We need the housing between a servo motor and a cycloidal reducer, 100 a year, for a drive that lies level in a machine column.

Zero is the rear face of the reducer's flange. That flange is 222 mm across with sixteen 9 mm holes on 206, the top midway between two of them; M8 screws come from the motor's side and clamp your piece and the reducer together. Behind zero the reducer has a 190 mm spigot, 16 long, with its own O-ring, and its turning carrier ends at +10. The motor has a 110 mm pilot, 6 long, and four M8 screws on 145, at 45° to the vertical, that enter 16 mm. A gear hub on its shaft begins 61 mm ahead of the motor's mounting face and must clear the carrier by 2 mm.

The space inside holds grease: no leaks at either end, and it must be filled and vented from outside. The whole drive weighs 57 kg and is hoisted from a point on top, 42 mm behind zero. Stay within 286 mm diameter.

The length follows from the gear hub: 10 + 2 + 61 = 73 mm. Both pilots must share one axis, so the piece is turned, from C45.

At the reducer end a 222 mm flange, 28 thick, has sixteen 9 mm holes on 206. A 190 mm socket, 17 deep, takes the spigot, and a lead-in protects its O-ring. Behind the flange the body drops to 160 mm, which leaves room for the M8 heads. The bore is 110 for the motor's pilot, so the wall is 25 mm.

Four blind M8 threads, 18 deep, take the motor's screws without opening the grease space. A recess 118 across and 2.3 deep round the bore holds a 110 × 3 O-ring and squeezes it by 0.7 mm against the motor.

Two M10 × 1 ports sit 42 mm from zero: filling at the bottom, venting near the top. At the very top, on the same line, a spot face with an M8 thread carries the lifting eye. That thread is blind too. The eye can't be screwed straight into it: it is 36 mm across and needs 18 mm round its thread, and the flange stands 14 mm away, so it is 4 mm short. It therefore stands on a steel extension, turned along with this piece, 20 mm across and 27 long, with an M8 stud 13 long below and an M8 thread 15 deep above. The program draws the housing alone; the extension is made to these figures. The eye then turns clear above the flange, and its top, 142 mm from the axis, stays within the 143 allowed.

The part in build123d (millimetres):

```python
"""Motor adapter."""

import math
from build123d import *

reducer_d = 190
reducer_flange_d = 222
reducer_pcd, reducer_screws = 206, 16  # RV-80E mounting
adapter_length, adapter_flange_t, adapter_d, adapter_socket = 73, 28, 160, 17  # its length keeps the input gear's hub clear of the reducer's carrier
adapter_port_z, adapter_port_angles = 42, (270, 112.5)  # grease: fill below, vent above
drive_eye_seat_d, drive_eye_seat_h = 22, 1  # beside the vent port, over the drive's centre of mass; the lifting eye stands here on an extension 27 long, to turn clear of the flange
gland_d = 118
gland_h = 2.3
motor_pilot = 110
motor_pcd = 145
PITCH = {3: 0.5, 4: 0.7, 5: 0.8, 6: 1, 8: 1.25, 10: 1.5, 12: 1.75, 14: 2, 16: 2, 20: 2.5}
CLEAR = {3: 3.4, 4: 4.5, 5: 5.5, 6: 6.6, 8: 9, 10: 11}
DRILL_POINT = 140
UP = (Align.CENTER, Align.CENTER, Align.MIN)
DOWN = (Align.CENTER, Align.CENTER, Align.MAX)


def polar(radius, angle):
    return radius * math.cos(math.radians(angle)), radius * math.sin(math.radians(angle))


def circle_of(diameter, count, start=0.0, about=(0, 0)):
    """Evenly spaced points on a bolt circle."""
    points = [polar(diameter / 2, start + k * 360 / count) for k in range(count)]
    return [(about[0] + x, about[1] + y) for x, y in points]


reducer_holes = circle_of(reducer_pcd, reducer_screws, 180 / reducer_screws)
motor_holes = circle_of(motor_pcd, 4, 45)
blind_thread = {5: 11, 6: 12, 8: 18, 12: 17}  # depth of thread in blind holes
drive_eye_thread = 15


def half_section(points):
    """The section of a turned piece, from (radius, z) corners."""
    with BuildSketch(Plane.XZ) as section:
        with BuildLine():
            Polyline(*points, close=True)
        make_face()
    return section.sketch


def tapped_hole(d, depth):
    """A blind tapped hole down from z = 0: the thread, three pitches of core hole, and the drill's point."""
    core, floor = (d - PITCH[d]) / 2, depth + 3 * PITCH[d]
    point = core / math.tan(math.radians(DRILL_POINT / 2))
    with BuildPart() as hole:
        revolve(half_section([(0, 0), (d / 2, 0), (d / 2, -depth), (core, -depth), (core, -floor), (0, -floor - point)]), Axis.Z)
    return hole.part


def adapter_port(angle):
    """A place on the adapter's outside, level with its grease ports."""
    return Location(Plane((*polar(adapter_d / 2, angle), adapter_port_z), x_dir=(*polar(1, angle + 90), 0), z_dir=(*polar(1, angle), 0)))


socket, bore, flange, r = reducer_d / 2, motor_pilot / 2, reducer_flange_d / 2, adapter_d / 2
with BuildPart() as adapter:
    revolve(half_section([(socket + 1, 0), (flange, 0), (flange, adapter_flange_t - 1), (flange - 1, adapter_flange_t), (r, adapter_flange_t),
                          (r, adapter_length - 1), (r - 1, adapter_length), (gland_d / 2, adapter_length), (gland_d / 2, adapter_length - gland_h),
                          (bore + 0.5, adapter_length - gland_h), (bore, adapter_length - gland_h - 0.5), (bore, adapter_socket), (socket, adapter_socket), (socket, 2)]), Axis.Z)
    with Locations(*reducer_holes):
        Hole(CLEAR[8] / 2)
    with Locations((0, 0, adapter_length)), Locations(*motor_holes):
        add(tapped_hole(8, blind_thread[8]), mode=Mode.SUBTRACT)
    with Locations(*[adapter_port(angle) for angle in adapter_port_angles]):
        Cylinder(10 / 2, r - bore + 2, align=DOWN, mode=Mode.SUBTRACT)  # M10 x 1
    with Locations(adapter_port(90) * Pos(Z=-drive_eye_seat_h)):
        Cylinder(drive_eye_seat_d / 2, drive_eye_seat_h, align=UP, mode=Mode.SUBTRACT)
        add(tapped_hole(8, drive_eye_thread), mode=Mode.SUBTRACT)

result = adapter.part
```
